120 a year of these: a wheel that carries a 200 kg class tracked robot on the inside of its rubber track.

Take distances sideways from the track's centre line. The wheel may fill 10 to 48 mm. It turns on a fixed 20 mm axle, on two sealed 6004 bearings (20 × 42 × 12), one flush with each end of the hub, and the hub must be 38 mm long to fit between its stops on the axle. A bonded rubber tyre, 162 mm outside, 146 inside and 24 wide, runs on the band from 24 to 48 mm. Guide lugs on the track pass at 15 to 23 mm and stand 10 mm in from the tyre's running surface.

Worst load is the whole laden robot on one wheel, 2.8 kN. Mud, water and grit are normal.

The lugs decide the section. Rim and web lie wholly in the outer 24 mm, under the tyre, and inboard of that only a 54 mm hub remains, so the lugs pass freely.

The wheel is turned from 6061 bar, which is light and needs no tooling. The rim is 145.9 mm across, leaving 0.05 mm all round for the tyre's adhesive. A dish 14 mm deep in the outer face takes out weight and leaves a 10 mm web and a 7 mm rim.

Each end of the hub has a 41.98 mm seat, a press fit for the 42 mm bearing, stopped by a shoulder where the bore narrows to 36. The tyre's middle is 20 mm from the middle of the inner bearing and 6 from the outer, so the outer one carries 20/26 of the load, about 2.2 kN.

CAD program (FreeCAD, mm):

```python
"""Road wheel. z = 0 is the hub's inner end, 10 mm from the track's centre line, and z points away from that line."""

import FreeCAD as App
import Part
from FreeCAD import Vector

WHEEL_R = 81
TYRE_T = 8
TYRE_W = 24
WHEEL_HUB = 38


def turned(points):
    """Revolves a half section (r, z) about Z."""
    wire = Part.makePolygon([Vector(r, 0, z) for r, z in points + points[:1]])
    return Part.Face(wire).revolve(Vector(0, 0, 0), Vector(0, 0, 1), 360)


def wheel_bore(z0, z1):
    """Seats of two 6004 bearings, from z1 down to z0."""
    seat = 41.98 / 2  # N7
    return [(seat + 0.5, z1), (seat, z1 - 0.5), (seat, z1 - 12), (18, z1 - 12), (18, z0 + 12), (seat, z0 + 12), (seat, z0 + 0.5), (seat + 0.5, z0)]


def make_road_wheel():
    rim, top = WHEEL_R - TYRE_T - 0.05, WHEEL_HUB
    return turned([(27, 0), (27, top - TYRE_W), (rim - 0.5, top - TYRE_W), (rim, top - TYRE_W + 0.5), (rim, top - 0.5), (rim - 0.5, top), (rim - 7, top),
                   (rim - 7, top - 14), (27, top - 14), (27, top), *wheel_bore(0, top)])


result = make_road_wheel()
Part.show(result)
```
